This cover closes the robot's foot on the bay side, from one drive wheel round to the other. Datum: floor under the axle's middle, x toward the bay.

The base plate's underside is at z 37; its edge is at x 109, with M4 threads at (99, ±58) and (99, ±115). Its sides are at y ±172, and its front corners have a radius of 54 mm. Tyres, 165 mm in diameter, turn about z 82.5 and fill y 178 to 220 on each side. The white body above ends at z 179 over the axle, falling to 162 in front. There its skin is at x 138 and up to 210 mm from the centre line; keep a 1.5 mm seam. A similar cover comes from the nose and meets yours above the wheels.

Two 50 mm wheels on an axis at (106, z 27) fill y ±40 and rise 12 mm. Shoes and mops hit this cover daily. Fitters must remove it with the wheels in place. 600 a year.

The tyres stand out past the body, so a closed ring could not come off over them. This half ends above the axle and draws off forwards and 12 degrees downward, because the white body's edge falls toward the front. ABS takes knocks from shoes, and moulding gives the curved wall, the flange and the arches in one piece, 3 mm thick.

A flange turns in under the base plate, and four M4 screws hold it from below, out of sight. The wheel arches have a radius of 87 mm, which leaves 4.5 mm round the tyre. Only a narrow bridge, about 8 mm high, remains over each wheel, where the seam lies. Its end is free, and a plain wall is too weak there for daily knocks: a sideways push of 20 N brings it to about 39 MPa, and ABS yields at about 40. So a lip 3 mm thick turns in by 10 mm along the edge of each arch, outside the 87 mm radius; this keeps the stress below 15 MPa. Toward the foot the lip narrows, and it runs out above the flange, clear of the base plate.

The small wheels reach ahead of the wall, so it is cut away in the middle, 86 mm wide and up to z 64. The seam edge and the flange's inner edge lean by 4 degrees, because the mould's halves slide shut on them. The wall itself narrows toward the floor.

CAD program (build123d, mm):

```python
"""Front skirt."""

import math
from functools import cache
from build123d import *

WALL = 3  # shells and covers
CORNER_R = WALL / 2
SHUT_OFF = 4  # degrees, where the halves of a mould slide shut on each other
GAP = 0.6  # seam between two covers
SEAM = 1.5  # round the side shells, which are formed and vary more
WHITE_FOOT = [(-400, 112), (-335, 116), (-60, 185), (70, 172), (122, 162), (180, 162)]  # side view of the white body's lower edge
WHITE_FOOT_R = [200, 300, 300, 80]
FLOOR_Z, BASE_T = 45, 7.94  # the steel base plate's top and thickness
BASE_Z = FLOOR_Z - BASE_T
SKIRT_Z = BASE_Z - WALL  # the skirts are screwed on from below, and draw off lengthwise, a little downward
SWING_R = 71
TAIL_NOTCH = (74, 43, 64)
SKIRT = [
    (SKIRT_Z, 0, -330, 203, 186, 62, 100, 174, 113, 140, 120),
    (80, 0, -346, 206, 191, 67, 108, 177, 122, 143, 129),
    (120, 0, -355, 208, 194, 71, 113, 180, 128, 145, 135),
    (190, 0, -358, 210, 196, 74, 117, 182, 132, 146, 139),
]
SKIRT_LEVELS = [SKIRT_Z, SKIRT_Z + WALL, 44, 54, 66, 80, 97, 116, 138, 163, 190]
ARCH_R, ARCH_FOOT, ARCH_LIP = 87, 100, 10  # the lip turns in from the wall
FRONT_SKIRT_SCREWS = [(99, s * y) for y in (58, 115) for s in (-1, 1)]
REAR_SKIRT_SCREWS = [(x, s * y) for x, y in ((-313, 48), (-205, 177), (-118, 177)) for s in (-1, 1)]
BUMPER_Z = 104
WHEEL_R = 82.5
CASTOR_X = -292
CASTOR_Y = 130
CASTOR_D = 75
CASTOR_H = 100
CASTOR_TRAIL = 30
PIVOT_X = -122
LEVER_H = 19.05
BUFFER_H = 15
PIVOT_Z = FLOOR_Z + BUFFER_H + LEVER_H / 2  # low, so that the blow of a step lifts the castor
LEVER_RANGE = (0, 6.4)  # the spring holds the lever on its buffer until a bump lifts the castor, by 16 at most
BUMP_GIVE, CROWN_GAP = 0.6, 1.5  # degrees that the bump stop gives under the laden robot's whole weight; room between castor and skirt there
CONTACT = (16, 28, 6, 26)
DOCK_X, DOCK_Y, DOCK_Z, DOCK_BLOCK = -318, 20, 70, (12.7, 68, 38)  # the contacts reach through the skirt from an insulating block
UP = (0, 0, 1)
DOWN = (0, 0, -1)
TO_BAY = (1, 0, 0)
CLEAR = {3: 3.4, 4: 4.5, 5: 5.5, 6: 6.6}


def peg(start, way, d, length, draft=0):
    """A round peg that narrows by its draft on the way."""
    plane = Plane(start, z_dir=way)
    if draft:
        return Solid.make_cone(d / 2, d / 2 - length * math.tan(math.radians(draft)), length, plane)
    return Solid.make_cylinder(d / 2, length, plane)


def rounded_loft(rows, plane=Plane.XY):
    """rows: height above the plane, x0, x1, y0, y1, corner radius."""
    with BuildPart() as part:
        for h, x0, x1, y0, y1, r in rows:
            with BuildSketch(plane.offset(h)):
                with Locations(((x0 + x1) / 2, (y0 + y1) / 2)):
                    RectangleRounded(x1 - x0, y1 - y0, r)
        loft()
    return part.part


def side_prism(line, radii, closing, grow=0, half=300):
    """A side-view outline, drawn across the robot."""
    with BuildPart() as part:
        with BuildSketch(Plane.XZ):
            with BuildLine():
                FilletPolyline(*line, radius=radii) if radii else Polyline(*line)
                Polyline(line[-1], *closing, line[0])
            make_face()
            if grow:
                offset(amount=grow, kind=Kind.INTERSECTION)
        extrude(amount=half, both=True)
    return part.part


def row_at(rows, z):
    """The row at height z, on curves that pass through all rows without overshoot."""
    steps = [b[0] - a[0] for a, b in zip(rows, rows[1:])]
    rates = [[(v - u) / h for u, v in zip(a, b)] for a, b, h in zip(rows, rows[1:], steps)]
    slopes = [rates[0], *([2 * p * q / (p + q) if p * q > 0 else 0 for p, q in zip(a, b)] for a, b in zip(rates, rates[1:])), rates[-1]]
    k = max(0, min(sum(r[0] <= z for r in rows) - 1, len(steps) - 1))
    t, h = (z - rows[k][0]) / steps[k], steps[k]
    return [(1 + 2 * t) * (1 - t) ** 2 * a + t * (1 - t) ** 2 * h * p + t * t * (3 - 2 * t) * b + t * t * (t - 1) * h * q for a, b, p, q in zip(rows[k], rows[k + 1], slopes[k], slopes[k + 1])]


def plan(rows, z):
    """The control polygon of the plan outline at z."""
    z, tilt, rear, w, rear_w, shoulder, bevel_x, bevel_y, cheek_x, cheek_y, front = row_at(rows, z)
    half = [(rear, 0.3 * rear_w), (rear, 0.6 * rear_w), (rear + 16, 0.92 * rear_w), (rear + 85, rear_w + 2), (shoulder - 150, w), (shoulder - 35, w), (shoulder, w), (bevel_x, bevel_y), (cheek_x, cheek_y), (front - (front - cheek_x) / 5, 0.52 * cheek_y)]
    ring = [(rear, 0), *((x, -y) for x, y in half), (front, 0), *half[::-1]]
    return [Vector(x, y, z - x * math.tan(math.radians(tilt))) for x, y in ring]


def plan_outline(rows, z, wall):
    """The closed outline at z, one wall inside the skin."""
    ring, above, below = plan(rows, z), plan(rows, z + 0.1), plan(rows, z - 0.1)
    up = (ring[5] - ring[0]).cross(ring[-5] - ring[0]).normalized()
    points = []
    for k, p in enumerate(ring):
        a, b = (up.cross(v).normalized() for v in (p - ring[k - 1], ring[(k + 1) % len(ring)] - p))
        inward, rise = (a + b).normalized(), above[k] - below[k]
        points.append(p + inward * (wall * math.hypot(1, rise.dot(inward) / rise.dot(up)) / inward.dot(a) ** 0.7))
    return Wire([Edge.make_bspline(points[-1:] + points[:-1], range(len(points) + 1), 3, periodic=True)])


@cache
def skirt_hull(wall=0):
    return Solid.make_loft([plan_outline(SKIRT, z, wall) for z in SKIRT_LEVELS if z >= SKIRT_Z + wall])


@cache
def skirt_zone(inset=0):
    return side_prism(WHITE_FOOT, WHITE_FOOT_R, [(180, 0), (-400, 0)], -inset)


def floored(body, axis, r):
    """With the edges of its first face along the axis rounded."""
    return body.fillet(r, body.faces().sort_by(axis)[0].edges())


def moulding(outer, room, keep):
    """A moulded shell: its outside, trimmed at the parting, less the room that the core forms."""
    with BuildPart() as shell:
        add(outer)
        add(keep, mode=Mode.INTERSECT)
        add(room, mode=Mode.SUBTRACT)
    return shell.part


def castor_room():
    """What a castor's wheel sweeps as it swivels and rises."""
    with BuildPart() as room:
        add(peg((0, 0, SKIRT_Z - 1), UP, 2 * SWING_R - 0.5, CASTOR_H - SKIRT_Z - 3, 4))
        fillet(room.edges().group_by(Axis.Z)[-1], CASTOR_D / 2)
    return room.part


def castor_crown():
    """The top of that sweep leans with the lever, and stands highest when the bump stop is squeezed."""
    r = CASTOR_D / 2
    with BuildPart() as crown:
        add(peg((CASTOR_X, 0, r), UP, 2 * (CASTOR_TRAIL + r + CROWN_GAP), r + CROWN_GAP))
        fillet(crown.edges().group_by(Axis.Z)[-1], r)
    return crown.part.rotate(Axis((PIVOT_X, 0, PIVOT_Z), (0, 1, 0)), LEVER_RANGE[1] + BUMP_GIVE)


def arches(wall=0):
    """The openings for the wheels; with a wall, the outside of the lips along them."""
    with BuildPart() as both:
        with BuildSketch(Plane.XZ.offset(165 + wall), Plane.XZ.offset(-250)):
            with Locations((0, 30)):
                add(eye_tab(2 * (ARCH_FOOT + wall) + 4, WHEEL_R - 30, ARCH_R + wall))
        extrude(amount=85 - wall)
    return both.part


def skirt_bodies(end):
    """end: 1 the front half, -1 the rear half. They meet above the wheels."""
    with BuildPart() as outer:
        add(skirt_hull())
        add(arches(), mode=Mode.SUBTRACT)
        if end < 0:  # the castors swing out under the corners of the nose
            corners = side_prism([(-225, 21), (-318, 92), (-400, 100)], 60, [(-400, 0)])
            add(corners - rounded_loft([(-1, -450, -200, -60, 60, 2), (120, -450, -200, -76, 76, 2)]), mode=Mode.SUBTRACT)
            add([castor_room().moved(Pos(CASTOR_X, s * CASTOR_Y)) for s in (-1, 1)], mode=Mode.SUBTRACT)
            add([castor_crown().moved(Pos(0, s * CASTOR_Y)) for s in (-1, 1)], mode=Mode.SUBTRACT)
        else:  # room for the anti-tip wheels
            x, w, top = TAIL_NOTCH
            add(rounded_loft([(z, x - k, x + 80, -w - k, w + k, 6) for z, k in ((SKIRT_Z - 1, 1), (top, 0))]), mode=Mode.SUBTRACT)
    with BuildPart() as room:
        add(floored(skirt_hull(WALL), Axis.Z, CORNER_R))
        if end > 0:  # a lip along each arch stiffens the bridge over the wheel
            add(arches(WALL) - skirt_hull(WALL + ARCH_LIP), mode=Mode.SUBTRACT)
        lean = (WALL + 4) * math.tan(math.radians(SHUT_OFF))
        for x0, x1, w, r in ((-304, 88, 170, 22), (DOCK_X - 2, 0, DOCK_BLOCK[1] / 2 + 3, 3)):  # inside the flange, where the mould shuts
            add(rounded_loft([(SKIRT_Z - 3, x0, x1, -w, w, r), (SKIRT_Z + WALL + 1, x0 - lean, x1 + lean, -w - lean, w + lean, r + lean)]))
    crown, high, gap = WHEEL_R + ARCH_R - 0.5, 17, GAP / 3  # the seam leans, because the mould shuts along it
    half = side_prism([(end * gap, crown), (end * (gap + high * math.tan(math.radians(SHUT_OFF))), crown + high)], None, [(end * 420, crown + high), (end * 420, 10), (-end * 60, 10)], half=290)
    return outer.part, room.part, skirt_zone(SEAM) & half


def skirt_holes(end):
    """Drilled after moulding: place, way, diameter, depth. The nose has holes for the bumper's lead and the dock contacts"""
    screws = [((x, y, SKIRT_Z + WALL + 1), DOWN, CLEAR[4], 7) for x, y in (FRONT_SKIRT_SCREWS if end > 0 else REAR_SKIRT_SCREWS)]
    nose = [((-356, 0, BUMPER_Z), TO_BAY, 5, 11), *(((-350, s * DOCK_Y, DOCK_Z), TO_BAY, CONTACT[0] + 4, 20) for s in (-1, 1))]
    return screws + nose * (end < 0)


def eye_tab(width, height, r, x=0):
    """The outline of a wheel arch, which tapers from its foot to a round head about (x, height)."""
    with BuildSketch() as sketch:
        with BuildLine():
            feet, touch = [Vector(s * width / 2, 0) for s in (-1, 1)], []
            for s, foot in zip((-1, 1), feet):
                reach = foot - Vector(x, height)
                touch.append(Vector(x, height) + reach.normalized().rotate(Axis.Z, s * math.degrees(math.acos(r / reach.length))) * r)
            Polyline(touch[0], *feet, touch[1])
            ThreePointArc(touch[1], (x, height + r), touch[0])
        make_face()
    return sketch.sketch


end = 1

with BuildPart() as half:
    add(moulding(*skirt_bodies(end)))
    add([peg(*row) for row in skirt_holes(end)], mode=Mode.SUBTRACT)

result = half.part
```
